The outer link is the back of a gripper finger. It swings on the claw's frame, carries the fingertip, and has to end the travel of both joints.

Datum: frame pivot.
- Frame: a fork with a 6.3 mm slot, its floor 16 mm behind the pivot up to 3 mm outward, then sloping to 7 mm behind at 14 mm outward. The link swings from 16° to 56° outward. A 5 mm wide tooth in the slot offers a stop face for each end: from the pivot (rearward, outward), (8.4, -1.2)–(12, 1.2) for 56° and (8.4, -3)–(10.4, -5) for 16°.
- Fingertip: a 6 mm lever at 54.5 mm. Stop it at 82° of inward fold. Its lug then lies parallel to the link, 2 mm inside the pivot line, and reaches 12.3 mm back.
- Bolts: 9 × 17 mm shank, with nut. The fingertip joint needs an adjustable drag of 0.06 N m.
- Moments on the stops: 2.4 N m at the frame, 2.6 N m at the fingertip.
- Number: 60 a year.

The stops turn a simple strut into a beam. Its shank is 6 mm thick and 10 mm high, a section modulus of 100 mm³, so 2.6 N m gives 26 MPa. PLA stands about 45 MPa along its layers, so the link is printed on its back edge and bends within them. Friction faces then stand upright and the fork's stop needs no supports.

The frame end is a 6 mm eye with 0.15 mm on each side. It carries a lug for the outward stop and a spur for the inward one. Both have faces that match the sloping tooth, which pushes them toward the eye.

The fingertip end is a fork 18 mm wide with a 6.3 mm slot. It is 1 mm wider than the shank is long, so the nut bends the cheeks onto the lever and sets the drag. In the slot a tooth meets the fingertip's lug at 82°. It is 5 mm wide and stands clear of both cheeks, so they can still close.

The part in build123d (millimetres):

```python
"""Outer link. Origin in the eye that sits in the claw base; the fork lies toward -x."""

import math
from build123d import *

OUTER_LENGTH = 54.5
SPREAD_STOP = 56  # the outer link's lug on the tooth in the claw arm
INWARD_STOP = 16  # its spur under that tooth: from here on, closing the claw further folds the tip, whatever the drag
PIVOT_HOLE = 9.3
LEAD_IN = 0.5
EYE_R, TONGUE = 10, 6
DRAG_FORK, DRAG_GAP = 18, 0.3  # wider than the bolt's shank is long: the nut bends the cheeks onto the tongue
TOOTH_WIDTH = 5  # a stop in a drag fork stands clear of both cheeks
FORK_CUT = (Align.MAX, Align.CENTER, Align.CENTER)  # a fork's slot runs out toward -x
TOOTH_TOP, TOOTH_UNDER = [(8.4, -1.2), (12, 1.2)], [(8.4, -3), (10.4, -5)]
SHANK_HEIGHT, OUTER_HEEL_R, OUTER_SLOT_DEPTH = 10, 8, 13
OUTER_SHOULDER, OUTER_BLEND_R = (15, 17.5), 4  # from the fork's hole
SHANK_BLENDS = [(-12, 12), (-33, 20)]  # x and radius
HEEL_LUG = [(0, 0), (7.5, -1.8), (*TOOTH_TOP[1], 0.6), (11, 4.6, 1.5), (2.5, 7.3)]  # as it lies on the claw arm's tooth
HEEL_SPUR = [(0, 0), (1, -7.5), (8.6, -7.8, 1.5), (*TOOTH_UNDER[1], 0.6), (7.4, -2)]  # as it lies under that tooth
FORK_TOOTH = [(9.9, -2), (14, -2), (14, 4.5), (9.9, 1.5)]  # from the fork's hole; its underside is the stop


def rounded(plane, corners):
    """A face through corners (u, v); a third number is that corner's radius."""
    with BuildSketch(plane) as face:
        Polygon(*[c[:2] for c in corners], align=None)
        for u, v, radius in (c for c in corners if len(c) > 2):
            fillet(face.vertices().sort_by_distance((u, v, 0))[0], radius)
    return face.sketch


def wrapped(plane, circles):
    """A face bounded by arcs (u, v, radius) and their tangents, anticlockwise; a negative radius is hollow."""
    tangents = []
    for (u0, v0, r0), (u1, v1, r1) in zip(circles, circles[1:] + circles[:1]):
        heading = math.atan2(v1 - v0, u1 - u0) + math.asin((r0 - r1) / math.hypot(u1 - u0, v1 - v0))
        out = Vector(math.sin(heading), -math.cos(heading))
        tangents.append((Vector(u0, v0) + out * r0, Vector(u1, v1) + out * r1))
    with BuildSketch(plane) as face:
        with BuildLine():
            for (a, b), (c, _) in zip(tangents, tangents[1:] + tangents[:1]):
                Line(a, b)
                if (c - b).length > 1e-6:
                    TangentArc(b, c, tangent=b - a)
        make_face()
    return face.sketch


def both_sides(half, across):
    """Corners of a symmetric outline from those of one half; across is the coordinate that changes sign."""
    return half + [tuple(-n if k == across else n for k, n in enumerate(c)) for c in reversed(half)]


def flank_edges(part, width):
    """The edges that a part's side outline leaves on its flanks, which are width apart or more."""
    edges = [e for face in part.faces() if abs(face.normal_at().Y) < 1e-3 for e in face.edges()]
    return [e for e in edges if min(abs((e @ t).Y) for t in (0, 0.5, 1)) > width / 2 - 0.01]


def cheek_edges(part, slot):
    """The edges round the noses of a fork's cheeks, beside a slot of that width."""
    cheeks = [face for face in part.faces().filter_by(Axis.Y) if abs(abs(face.center().Y) - slot / 2) < 1e-3 and face.normal_at().Y * face.center().Y < 0]
    return [e for face in cheeks for e in face.outer_wire().edges().filter_by(GeomType.CIRCLE)]


def pivot_hole(width, diameter=PIVOT_HOLE, mouths=(LEAD_IN, LEAD_IN)):
    """A hole along y, with a lead-in at each mouth."""
    r, side = diameter / 2, width / 2
    near, far = ([(0, side + 0.2), (r + mouth + 0.2, side + 0.2), (r, side - mouth)] for mouth in mouths)
    return Solid.revolve(rounded(Plane.XY, far + [(u, -v) for u, v in reversed(near)]).face(), 360, Axis.Y)


fork = -OUTER_LENGTH
wide, narrow = (fork + s for s in OUTER_SHOULDER)
with BuildPart() as link:
    above = [(x, SHANK_HEIGHT / 2 + radius, -radius) for x, radius in SHANK_BLENDS]
    below = [(x, -z, radius) for x, z, radius in reversed(above)]
    extrude(wrapped(Plane.XZ, [(0, 0, OUTER_HEEL_R), *above, (fork, 0, EYE_R), *below]), amount=DRAG_FORK, both=True)
    plan = [(fork - 2 * EYE_R, DRAG_FORK / 2), (wide, DRAG_FORK / 2, OUTER_BLEND_R), (narrow, TONGUE / 2, OUTER_BLEND_R), (EYE_R, TONGUE / 2)]
    extrude(rounded(Plane.XY, both_sides(plan, 1)), amount=2 * EYE_R, both=True, mode=Mode.INTERSECT)
    for spread, lug in ((SPREAD_STOP, HEEL_LUG), (INWARD_STOP, HEEL_SPUR)):
        extrude(Rot(0, -spread, 0) * rounded(Plane.XZ, lug), amount=TONGUE / 2, both=True)
    chamfer(flank_edges(link.part, TONGUE), LEAD_IN)
    # the fork, and in it the tooth that stops the fingertip
    with Locations((fork + OUTER_SLOT_DEPTH, 0, 0)):
        Box(3 * EYE_R, TONGUE + DRAG_GAP, 3 * EYE_R, align=FORK_CUT, mode=Mode.SUBTRACT)
    chamfer(cheek_edges(link.part, TONGUE + DRAG_GAP), LEAD_IN)
    extrude(Pos(fork, 0, 0) * rounded(Plane.XZ, FORK_TOOTH), amount=TOOTH_WIDTH / 2, both=True)
    add([pivot_hole(TONGUE), Pos(fork, 0, 0) * pivot_hole(DRAG_FORK)], mode=Mode.SUBTRACT)

result = link.part
```
